Six cables enter a robot's base through a duct and then twist by ±185 degrees as the robot turns. They must be gripped in the duct, so that no twist or pull reaches the connectors. The upper clamp half exists; I need the lower one.

Datum: the parting plane, and the duct's middle, positive to the right. Cable centres lie in the parting plane:
- 12 mm cables at −90 and −26
- 6 mm cables at −76 and −66
- a 20 mm cable at −48
- an 18 mm cable at −4

The upper half is 20 mm wide along the cables. Two M6 screws come down through it at −102 and +14, and reach 12 mm below the parting plane. Nobody can get a spanner underneath. The duct's floor is 43 mm below the plane and its sides are at ±120. It is dry but dusty. Yearly need: 1,000.

Since nothing can be held from below, the strap carries the threads itself: two M6, 15 mm deep, for screws that enter 12.

It is cut from 20 mm 6061-T6 plate by laser. The profile with all six half-round grooves comes out in one cut, and the threads are then drilled and tapped. The laser leaves a burr and a sharp edge at the grooves' ends, which would chafe the jackets where the cables begin to twist. So these edges are deburred and rounded to 0.5 mm on both faces of the plate. The upper half grips the same jackets, so its designer is asked to round its grooves' ends to 0.5 mm too. Each groove's diameter is 0.6 mm under its cable's, so the jacket is squeezed evenly and not pinched at a point. The thinnest web between grooves, at the two 6 mm cables, is 10 − 5.4 = 4.6 mm.

The strap is 130 mm long and 35 deep. Under the largest groove 25 mm of metal remains, which keeps it straight over the 116 mm between the screws, so the middle cables are held as firmly as the outer ones. It clears the duct's floor by 8 mm.

The part in CadQuery (millimetres):

```python
"""Duct strap."""

import math
import cadquery as cq

DRILL_POINT = 140
PITCH = {3: 0.5, 4: 0.7, 5: 0.8, 6: 1, 8: 1.25, 10: 1.5, 12: 1.75, 16: 2, 24: 3}
DUCT_ROOF = 100
DUCT_JAW = (-109, 21)
DUCT_SCREWS = (-102, 14)
BOX_UP = 65
TRUNKS = (20, 12)
SHOULDER_LEAD = 18
POWER_LEAD = 12
SIGNAL_LEAD = 6
PINCH = 0.6
GROOVE_ROUND = 0.5  # at the grooves' ends, where a sharp edge would chafe the twisting cables
RISERS = [  # each cable's diameter, and its places along its way; the single number is its place in this clamp, and the pairs aren't used here
    (POWER_LEAD, (22, -28), (11, -27), -26, (21, 6)),
    (SIGNAL_LEAD, (-26, -76), (-8, -74), -76, (-2, 1)),
    (SHOULDER_LEAD, (12, -4), (7, -3), -4, (1, 19)),
    (SIGNAL_LEAD, (-33, -73), (-21, -66), -66, (-18, 11)),
    (TRUNKS[0], (16, -56), (8, -52), -48, (10, -14)),
    (TRUNKS[1], (-33, -83), (-18, -88), -90, (-16, -8)),
]
JAW = (64, 17, 20)
DUCT_JAW_HIGH = DUCT_ROOF - BOX_UP


def tapped(size, depth):
    """What the drill and the tap take away under y = 0."""
    r, core = size / 2, (size - PITCH[size]) / 2
    floor = -depth - 2 * PITCH[size]
    point = floor - core / math.tan(math.radians(DRILL_POINT / 2))
    return (
        cq.Workplane("XY")
        .polyline([(0, 0), (r, 0), (r, -depth), (core, -depth), (core, floor), (0, point)])
        .close()
        .revolve(360, (0, 0), (0, 1))
    )


strap = (
    cq.Workplane("XY")
    .box(DUCT_JAW[1] - DUCT_JAW[0], DUCT_JAW_HIGH, JAW[2], centered=False)
    .translate((DUCT_JAW[0], -DUCT_JAW_HIGH, 0))
    .edges("|Z and <Y")
    .fillet(3)
    .edges("|Z and >Y")
    .fillet(1)
)

for d, *_, at, _ in RISERS:
    strap = strap.cut(cq.Workplane("XY").center(at, 0).circle((d - PINCH) / 2).extrude(JAW[2]))

# the arcs between the screws, on the plate's two faces
between = cq.selectors.BoxSelector((DUCT_SCREWS[0], -DUCT_JAW_HIGH, -1), (DUCT_SCREWS[1], 1, JAW[2] + 1))
strap = strap.faces("|Z").edges("%CIRCLE").edges(between).fillet(GROOVE_ROUND)

for x in DUCT_SCREWS:
    strap = strap.cut(tapped(6, 15).translate((x, 0, JAW[2] / 2)))

result = strap
```
